An earth fault in the 11 kV board, 25 kA for 2 s, has to reach the earth strip in the next room. Design the conductor that takes it there. One per unit, 120 a year.

Datum: the partition's far face is x = 0, the floor z = 0. The board is on the minus side.

- The board's earth bar is 40 wide, its top at z = 155, with an M12 bolt at x = −155.
- The conductor passes two sheets, at x = −32 to −30 and −2 to 0. Both have slots 42 wide and 7 high, centred at z = 157.5.
- A steel rail, 40 × 40, lies on the floor against the partition, from x = 0 to 40.
- The earth strip's boss, 40 in diameter and tapped M12, is centred at x = 75 with its top at z = 25.

All lie in one line. The conductor is put in from the plus side, after the board is bolted down.

The fault decides the section. Copper of 40 × 5 has 200 mm², so it sees 25,000 × √2 / 200 = 177 A√s/mm², which heats it from 30 to about 250 °C. At 40 × 3 it would pass copper's melting point.

It also fits the slots with 1 mm all round. The straight leg lies on the earth bar at z = 155 and goes in first through both sheets. Both bends stay beyond the partition, so the slots can be this small.

Past the floor rail the bar turns down, with 3.5 between it and the rail, and then out onto the boss at z = 25. The bends have an inside radius of 5, and the lower one ends before the boss begins, so the joint lies flat. Each end has a 13.5 hole, 20 from its edge.

Flat bar is bent, drilled in a jig and tinned for the joints.

The part in OpenSCAD (millimetres):

```openscad
// MV earth link. From the main earth bar through the partition, and over the floor rail to the bay's earth strip.
// Here x is counted from the substation's end: the partition's far face is at x = 1110. The floor is z = 0.

$fn = 96;
eps = 0.01;

CLEAR_12 = 13.5;
MV_WALL_X = 1110;
STUD = 40;
EARTH_T = 5;
EARTH_XS = [1185, 2765];
SITE_EARTH_H = 20;
EARTH_SEAT = EARTH_T + SITE_EARTH_H;
MV_FRONT = 230;
CONTACT_W = 40;
LINK_BAR_T = 5;
MAIN_EARTH_Y = 725;
MAIN_EARTH_Z = 150;
EARTH_LINK_Z = MAIN_EARTH_Z + 1.5 * LINK_BAR_T;

earth_link_holes = [
    [MV_FRONT + MAIN_EARTH_Y, 0, EARTH_LINK_Z - LINK_BAR_T / 2],
    [EARTH_XS[0], 0, EARTH_SEAT]
];

// Points of an arc about a centre, from one angle to another.
function arc(centre, r, from, to, steps = $fn / 4) =
    [for (i = [0 : steps])
        let (a = from + (to - from) * i / steps)
        centre + r * [cos(a), sin(a)]];

// The section of the folded bar, in x and z, along its middle line.
module earth_link_section() {
    x = MV_WALL_X + STUD + 6;
    z = EARTH_SEAT + LINK_BAR_T / 2;
    start = MV_FRONT + MAIN_EARTH_Y - 20;
    end = EARTH_XS[0] + 20;
    half = LINK_BAR_T / 2;

    inside = LINK_BAR_T;
    outside = inside + LINK_BAR_T;
    bend = inside + half;
    upper = [x - bend, EARTH_LINK_Z - bend];
    lower = [x + bend, z + bend];

    polygon(concat(
        [[start, EARTH_LINK_Z + half]],
        arc(upper, outside, 90, 0),
        arc(lower, inside, 180, 270),
        [[end, z + half], [end, z - half]],
        arc(lower, outside, 270, 180),
        arc(upper, inside, 0, 90),
        [[start, EARTH_LINK_Z - half]]
    ));
}

module holes(d, places, depth) {
    for (p = places)
        translate(p - [0, 0, eps])
            cylinder(d = d, h = depth + 2 * eps);
}

difference() {
    rotate([90, 0, 0])
        linear_extrude(CONTACT_W, center = true)
            earth_link_section();
    holes(CLEAR_12, earth_link_holes, LINK_BAR_T);
}
```
